A delivery robot's base has three levels. This is the middle one, 140 mm above the chassis. 120 a year are needed. Datum: the robot's upright axis, front at -y, mm.

1. It stands on four pillars, tapped M8, at (±105, -165) and (±170, 165).
2. It carries four more at (±135, ±165). Each front one presses with up to 420 N.
3. Suspension springs push up from below at (±160, 0) with up to 143 N each. Their seats are tapped M6.
4. Two batteries, a block 154 wide from y = 60 to 240, stand up through this level and slide out to the rear.
5. Driver boards centred on (±152, 80), holes 54 x 70 apart, each shed 4 W downward through a pad.
6. Battery straps have 4.5 holes at (±101, 95) and (±101, 165); radar brackets at (±32.4, -164.9) and (±63.6, -146.9).
7. Cable bushes for 38 mm holes sit at (±85, 0).
8. Weight counts.

The deck is a flat plate with many holes, so I laser cut it from 6 mm aluminium 6061-T6 and tap the small threads in a jig. Aluminium also spreads the boards' 8 W.

Upper and lower front pillars stand 30 mm apart sideways, so the plate bends: 420 N x 30 mm = 12.6 N m. Over a strip 60 mm wide that is 35 MPa, which is little for this alloy.

The outline is 390 x 370. A notch 168 wide, open to the rear from y = 50, leaves 7 mm beside the batteries and about 10 ahead of them, and lets them slide out. Pillars get 9 mm holes and spring seats 6.6. Boards screw into M3 threads, straps and radar brackets into M4, so nobody has to hold a nut underneath.

A window of 110 x 130 between the cable bushes carries nothing, and saves about 0.23 kg.

The model, in FreeCAD:

```python
"""Middle deck."""

import FreeCAD as App
import Part
from FreeCAD import Vector

SIDES = (1, -1)  # left, right
CLEAR = {3: 3.4, 4: 4.5, 5: 5.5, 6: 6.6, 8: 9}


def square(x, y):
    return [(sx * x, sy * y) for sy in (-1, 1) for sx in SIDES]


PLATE = 6
CHASSIS_Z = 70
PILLAR_L = 140
CHASSIS_TOP = CHASSIS_Z + PLATE
MIDDLE_Z = CHASSIS_TOP + PILLAR_L
MIDDLE_TOP = MIDDLE_Z + PLATE
MIDDLE_DECK = (390, 370)
DECK_R = 20
DECK_WINDOW, DECK_WINDOW_Y = (110, 130), -60  # lightens the middle deck
LOWER_PILLARS, UPPER_PILLARS = [*square(105, 165)[:2], *square(170, 165)[2:]], square(135, 165)
GROMMET_HOLE = 38
MIDDLE_GROMMETS = [(85, 0), (-85, 0)]
GEAR_X = 190
SWING_T = 4
SWING_W = 68
SWING_X = GEAR_X + SWING_T - SWING_W / 2
BATTERY_NOTCH = (168, 50)
STRAPS = (95, 165)
STRAP_HALF = 86
STRAP_HOLES = [(s * (STRAP_HALF + 15), 0) for s in SIDES]
RADAR_HOLES = (-18, 18)
RADAR_SPLAY = 30
RADAR_FOOT_HOLES = [(14, y) for y in RADAR_HOLES]
RADARS = [
    App.Placement(Vector(s * 55, -168, MIDDLE_TOP), App.Rotation(Vector(0, 0, 1), 90 + s * RADAR_SPLAY))
    for s in SIDES
]
DRIVERS_AT = [(152, 80), (-152, 80)]
DRIVER_HOLES = square(27, 35)
DRIVER_POSTS = [(u + x, v + y) for u, v in DRIVERS_AT for x, y in DRIVER_HOLES]


def spots(place, points, z=0):
    """Points given on a placed piece, in the product's frame."""
    return [tuple(round(v, 3) for v in place.multVec(Vector(*p, z))) for p in points]


def holes(shape, points, d):
    """Holes along z, right through the piece."""
    return shape.cut([Part.makeCylinder(d / 2, 400, Vector(x, y, -200)) for x, y in points])


def upright(shape):
    """Edges along z."""
    return [e for e in shape.Edges if e.BoundBox.ZLength > PLATE / 2]


RADAR_FEET = [[p[:2] for p in spots(place, RADAR_FOOT_HOLES)] for place in RADARS]
SPRINGS = [(s * SWING_X, 0) for s in SIDES]
STRAP_FEET = [(x, y) for y in STRAPS for x, _ in STRAP_HOLES]
MIDDLE_TAPS = {3: DRIVER_POSTS, 4: [*STRAP_FEET, *RADAR_FEET[0], *RADAR_FEET[1]]}

deck = Part.makeBox(*MIDDLE_DECK, PLATE, Vector(-MIDDLE_DECK[0] / 2, -MIDDLE_DECK[1] / 2, 0))
deck = deck.makeFillet(DECK_R, upright(deck))

notch = Part.makeBox(BATTERY_NOTCH[0], MIDDLE_DECK[1], PLATE, Vector(-BATTERY_NOTCH[0] / 2, BATTERY_NOTCH[1], 0))
deck = deck.cut(notch)
deck = deck.makeFillet(5, [e for e in upright(deck) if abs(e.CenterOfMass.x) < BATTERY_NOTCH[0] / 2 + 1])

window = Part.makeBox(*DECK_WINDOW, PLATE, Vector(-DECK_WINDOW[0] / 2, DECK_WINDOW_Y - DECK_WINDOW[1] / 2, 0))
deck = deck.cut(window.makeFillet(DECK_R, upright(window)))

deck = holes(deck, [*LOWER_PILLARS, *UPPER_PILLARS], CLEAR[8])
deck = holes(deck, SPRINGS, CLEAR[6])
deck = holes(deck, MIDDLE_GROMMETS, GROMMET_HOLE)
for d, points in MIDDLE_TAPS.items():
    deck = holes(deck, points, d)

result = deck
Part.show(result)
```
